- This piece spans a toy rover and keeps its two side pods from lifting off their rails.
- Datum: floor under the middle of this piece; x forward, y sideways, z up; mm.
- Each pod is a box with its top at z 55.5 and its outer face at y ±45 or less here. Outside the box is a slot with its floor at z 32, its outer wall at y ±49.7 and its rear wall at x -11.4; it is open in front.
- In the middle it lies on the cab's flat tongue, at z 68, out to y ±22.6.
- Two dish brackets stand on it. Their 8 mm screws pass through at y ±16.5, and their 3 mm locating pins, 1.8 long, at y ±6.5.
- Load: the whole rover picked up by one pod, 4 N.
- A child fits it from above. 50,000 a year.

The pods need holding down at both sides, and the bracket screws already pass through the middle. An arch does both jobs without a fastener of its own.

It is a PP moulding 2 mm thick, and its legs thin to 1.55 mm at the feet. PP bends without cracking when a child springs the ends into the slots. The middle is flat at z 70, so the brackets stand firm. The flanks then curve over the pods' edges and drop to z 32, where the ends stand on the slots' floors. Their outer faces at y ±49.55 leave about 0.1 mm to the slots' walls, so the ends can't spread when a pod pulls up.

The width is 18.5 mm at the top and grows to just over 19 at the feet, which gives the edges their draft. With the core under the arch, the piece pulls straight out of a two-part mould without slides.

The screw holes are 8.6 mm, and the 3.1 mm holes fit the brackets' pins closely, so the brackets can't turn.

The model, in FreeCAD:

```python
"""Strap. An arch over both pods; its ends stand in their slots and hold them down."""

import math
import FreeCAD as App
import Part
from FreeCAD import Vector

DRAFT = 1.0
SLOPE = math.tan(math.radians(DRAFT))
DEEP = 0.6 * SLOPE  # the smaller draft of the strap's front and rear edges
CLEAR_D = 8.6
HOLE_Y = 16.5
POD_SLOT = (6, 49.8, 32)
STRAP_W, STRAP_T, STRAP_TOP = 18.5, 2, 70
BRACKET_KEY_Y, KEY_D = 6.5, 3


def along(face, x0, x1):
    """A face drawn in y and z, run from x0 to x1."""
    return face.translated(Vector(x0, 0, 0)).extrude(Vector(x1 - x0, 0, 0))


def oblong(x0, x1, y0, y1, z, inset=0):
    x0, x1, y0, y1 = x0 + inset, x1 - inset, y0 + inset, y1 - inset
    return Part.makePolygon([Vector(x0, y0, z), Vector(x1, y0, z), Vector(x1, y1, z), Vector(x0, y1, z), Vector(x0, y0, z)])


def strap_section(inset, bottom):
    """All that lies under the strap's outer face, less inset."""
    top, y = STRAP_TOP - inset, POD_SLOT[1] - 0.25 - inset
    bow = [(23.2, top), (27, top - 0.2), (33 - 0.2 * inset, top - 1.3), (41.5 - 0.6 * inset, 65.2 - 0.8 * inset), (46.9 - 0.9 * inset, 59 - 0.4 * inset), (y - 0.5, 51)]
    foot = y + 0.25 * inset
    right = [Vector(0, u, v) for u, v in bow[::-1]]
    left = [Vector(0, -u, v) for u, v in bow]
    right_foot, left_foot = Vector(0, foot, bottom), Vector(0, -foot, bottom)
    right_bow, left_bow = Part.BSplineCurve(), Part.BSplineCurve()
    right_bow.interpolate(right)
    left_bow.interpolate(left)
    return Part.Face(Part.Wire([
        Part.makeLine(right_foot, right[0]),
        right_bow.toShape(),
        Part.makeLine(right[-1], left[0]),
        left_bow.toShape(),
        Part.makeLine(left[-1], left_foot),
        Part.makeLine(left_foot, right_foot),
    ]))


def strap_width():
    z0, z1 = POD_SLOT[2] - 1, STRAP_TOP + 1
    sides = (-STRAP_W / 2 - 0.4, STRAP_W / 2 + 0.4, -60, 60)
    return Part.makeLoft([oblong(*sides, z0), oblong(*sides, z1, (z1 - z0) * DEEP)], True, True)


floor = POD_SLOT[2]
part = along(strap_section(0, floor), -STRAP_W, STRAP_W)
part = part.cut(along(strap_section(STRAP_T, floor - 1), -STRAP_W, STRAP_W))
part = part.common(strap_width())
for y, radius in ((HOLE_Y, CLEAR_D / 2), (BRACKET_KEY_Y, KEY_D / 2 + 0.05)):
    for side in (-1, 1):
        part = part.cut(Part.makeCylinder(radius, STRAP_TOP + 1 - floor, Vector(0, side * y, floor)))

result = part
Part.show(result)
```
